On the measuring shaft of a dynamometer, a needle bearing and an angle gear sit some way apart. This part fills the distance between them and turns with the shaft.

- Shaft diameter 34.97 mm.
- The bearing's inner ring ends 56.5 mm from the shaft's middle and is 42 mm across. Its seal and outer ring must not be touched.
- The gear's face is at 77 mm from the middle.
- A stop plate with a 48 mm bore surrounds the shaft from 56 to 71 mm; it can twist slightly against the shaft.
- The gear is pushed on by hand, but an M10 thumb screw in the shaft's end then clamps lever, hub, gear, this part and the bearing's inner ring against a shoulder of the shaft. Tightened by hand to some 4 Nm, it presses with about 2 kN.
- 300 a year, inside a closed housing.

What matters here is the length, since it sets where the gear meshes: 77 - 56.5 = 20.5 mm. Both faces must be square, so the sleeve is turned, from hollow bar to save drilling.

The outside is 41 mm, a millimetre less than the bearing's inner ring. It therefore presses on that ring alone and stays off the seal. It also leaves 3.5 mm of air to the stop plate's bore. The bore of 35.1 mm slides over the shaft by hand with 0.13 mm of play; the shaft need not centre it closely. This leaves a wall of nearly 3 mm, or 353 mm² of section. The thumb screw's 2 kN load it with about 6 N/mm², where C45 bears some 300. Small chamfers on all edges ease it onto the shaft. C45, blackened, is enough in a dry housing.

CAD program (build123d, mm):

```python
"""Gear spacer. Stands between the far bearing's inner ring and the angle gear"""

from build123d import *

LEAD_IN = 0.5
HUB_Y = 83
HOLLOW_END = 56
SHAFT_D = 35
MAIN_RACE = 42
MAIN_INNER_W = 21
MAIN_OUTER_W = 20
MAIN_BEARINGS = (MAIN_INNER_W / 2 - HUB_Y, HOLLOW_END - MAIN_OUTER_W / 2)
GEAR_Y = 77


def about(size, middle=0):
    return middle - size / 2, middle + size / 2


def outline(points, plane=Plane.XY):
    """A sketch through corners (u, v) or (u, v, radius)."""
    with BuildSketch() as sketch:
        Polygon(*[p[:2] for p in points], align=None)
        for u, v, radius in (p for p in points if len(p) == 3):
            fillet(sketch.vertices().sort_by_distance((u, v, 0))[0], radius)
    return plane * sketch.sketch


def stepped(start, steps, way, edge):
    """One side of a turned section, from steps (diameter, up to z), with a lead-in on each proud corner."""
    points, radii = [], [d / 2 for d, _ in steps]
    for k, (d, end) in enumerate(steps):
        r = d / 2
        before, after = (not 0 <= n < len(steps) or way * (r - radii[n]) > edge for n in (k - 1, k + 1))
        points += [(r - way * edge, start), (r, start + edge)] if before and edge else [(r, start)]
        points += [(r, end - edge), (r - way * edge, end)] if after and edge else [(r, end)]
        start = end
    return points


def turned(start, outside, inside=None, edge=LEAD_IN):
    """A body of revolution about Z."""
    bore = stepped(start, inside, -1, edge) if inside else [(0, start), (0, outside[-1][1])]
    revolve(outline(stepped(start, outside, 1, edge) + bore[::-1], Plane.XZ), Axis.Z)


MAIN_SEATS = [about(MAIN_INNER_W, y) for y in MAIN_BEARINGS]

with BuildPart() as p:
    turned(MAIN_SEATS[1][1], [(MAIN_RACE - 1, GEAR_Y)], [(SHAFT_D + 0.1, GEAR_Y)])

result = p.part
```
